Three places on the scrubber touch walls and shelving first: both ends of the rear squeegee and the right front corner of the guard. Each gets the same roller, so that the machine rolls along a wall instead of scraping it.

The roller turns on an upright shoulder screw, 10 mm in diameter and 25 mm between its seat and its 16 mm head. Measured from this axis toward the wall, neighbouring steel reaches 27 mm, and 31 mm when the squeegee has swung by 8°. Wall contact presses with up to 300 N.

It must not mark paint, and it runs wet with no grease. Make 6,000 a year.

The steel beside the roller reaches 31 mm at worst, so a 35 mm radius keeps 4 mm between it and the wall.

Acetal slides on steel without grease, takes up little water and leaves no marks. The bore can therefore run straight on the screw, with no bush: 300 N over 10 x 24 mm is 1.25 MPa. A 10.3 mm bore leaves about 0.3 mm of play, so grit is less likely to jam it. A height of 24 mm leaves 1 mm along the 25 mm shoulder.

The roller is turned from rod. Moulded solid, a ring 30 mm thick would sink and form voids, and a ribbed one would collect dirt. Chamfers of 3 mm at both rims help it ride over joints and door frames.

The model, in build123d:

```python
"""Wall roller."""

import math
from build123d import *

Z = Vector(0, 0, 1)
ADD = Mode.ADD
ROLLER_OD, ROLLER_W = 70, 24


def shifted(points, by, closed=True):
    """A polygon moved to its right by that much, with the turn at each corner (+ to the left)."""
    spots, out = [Vector(p[0], p[1]) for p in points], []
    for k, p in enumerate(spots):
        before, after = (p - spots[k - 1]).normalized(), (spots[(k + 1) % len(spots)] - p).normalized()
        if not closed:
            before, after = after if k == 0 else before, before if k == len(spots) - 1 else after
        mitre = (before + after).cross(Z) / (1 + before.dot(after))
        out.append((p + mitre * by, math.atan2(before.cross(after).Z, before.dot(after))))
    return out


def outline(points, radius=0, grow=0):
    """The face of a polygon of corners (u, v) or (u, v, radius), grown all round."""
    if sum(a[0] * b[1] - a[1] * b[0] for a, b in zip(points, [*points[1:], points[0]])) < 0:
        points = points[::-1]
    corners, arcs = shifted(points, grow), []
    for k, (p, turn) in enumerate(corners):
        r = points[k][2] if len(points[k]) > 2 else radius
        r = max(r + grow * math.copysign(1, turn), 0) if r and abs(turn) > 1e-6 else 0
        back, on = (corners[k - 1][0] - p).normalized(), (corners[(k + 1) % len(corners)][0] - p).normalized()
        leg = r * math.tan(abs(turn) / 2)
        arcs.append((p + back * leg, p + (back + on).normalized() * r * (1 / math.cos(turn / 2) - 1) if r else None, p + on * leg))
    edges = []
    for (start, middle, end), following in zip(arcs, [*arcs[1:], arcs[0]]):
        if middle is not None:
            edges.append(Edge.make_three_point_arc(start, middle, end))
        if (following[0] - end).length > 1e-4:
            edges.append(Edge.make_line(end, following[0]))
    return Face(Wire(edges))


def turned(profile, at=Location(), mode=ADD):
    """A profile of (radius, height) revolved about z."""
    add(at * Solid.revolve(Plane.XZ * outline(profile), 360, Axis.Z), mode=mode)


ROLLER_OUTSIDE = [(ROLLER_OD / 2 - 3, 0), (ROLLER_OD / 2, 3), (ROLLER_OD / 2, ROLLER_W - 3), (ROLLER_OD / 2 - 3, ROLLER_W)]
ROLLER_BORE = [(5.15, 0), (5.15, ROLLER_W)]

with BuildPart() as p:
    turned(ROLLER_OUTSIDE + ROLLER_BORE[::-1])

result = p.part
```
